Thirty-six of these hold a 20 inch fat-tyre rim to its hub, so 1,080,000 are needed a year. From the wheel's centre, each starts in a 3.1 mm hole, countersunk to 4.3 mm, in a 3 mm flange at a radius of 33 mm and 32 mm from the mid-plane; it ends in a brass nipple with a 2.6 x 0.45 mm thread, seated at a radius of 201 mm, 12 mm from the mid-plane and 60 degrees further round. Wheel building puts in about 900 N of tension and hard braking adds 150 N, in rain and salt spray.

Salt rules out plain steel wire, so I take hard-drawn stainless 304 of 2.3 mm. Rolling the thread raises it to 2.6 mm without cutting into the wire. At the thread's root, about 2.05 mm, 1,050 N gives some 320 MPa, well under what drawn wire holds.

The length follows from the two seats: 188 mm from the elbow to the end. The thread is 16 mm long, more than the nipple, which leaves room for truing.

At the hub, a cold-formed head of 4.4 mm cannot pass the 3.1 mm hole. The elbow lies 4.7 mm from the head's underside. Flange and half the wire take up 4.15 mm of that, and the rest lets the spoke lean towards the rim. Its 2.6 mm bend beds in the countersink, where a sharp edge would start a crack.

The model, in CadQuery:

```python
"""Front spoke.

The origin is not the wheel's centre but the middle of the head's underside.
Z runs through the flange to the elbow, X from the elbow to the nipple.
"""

import cadquery as cq

SPOKE_D = 2.3
SPOKE_THREAD = 2.6
SPOKE_RUN = 16
ELBOW, ELBOW_R, SPOKE_HEAD, SPOKE_HEAD_H = 4.7, 2.6, 4.4, 1.5
SPOKE_LENGTH = 188

path = (
    cq.Workplane("XZ")
    .moveTo(0, 0)
    .lineTo(0, ELBOW - ELBOW_R)
    .tangentArcPoint((ELBOW_R, ELBOW), relative=False)
    .lineTo(SPOKE_LENGTH, ELBOW)
)
shank = cq.Workplane("XY").circle(SPOKE_D / 2).sweep(path)

head = cq.Workplane("XY").circle(SPOKE_HEAD / 2).extrude(-SPOKE_HEAD_H)

thread = (
    cq.Workplane("YZ", origin=(SPOKE_LENGTH, 0, ELBOW))
    .circle(SPOKE_THREAD / 2)
    .extrude(-SPOKE_RUN)
)

result = shank.union(head).union(thread)
```
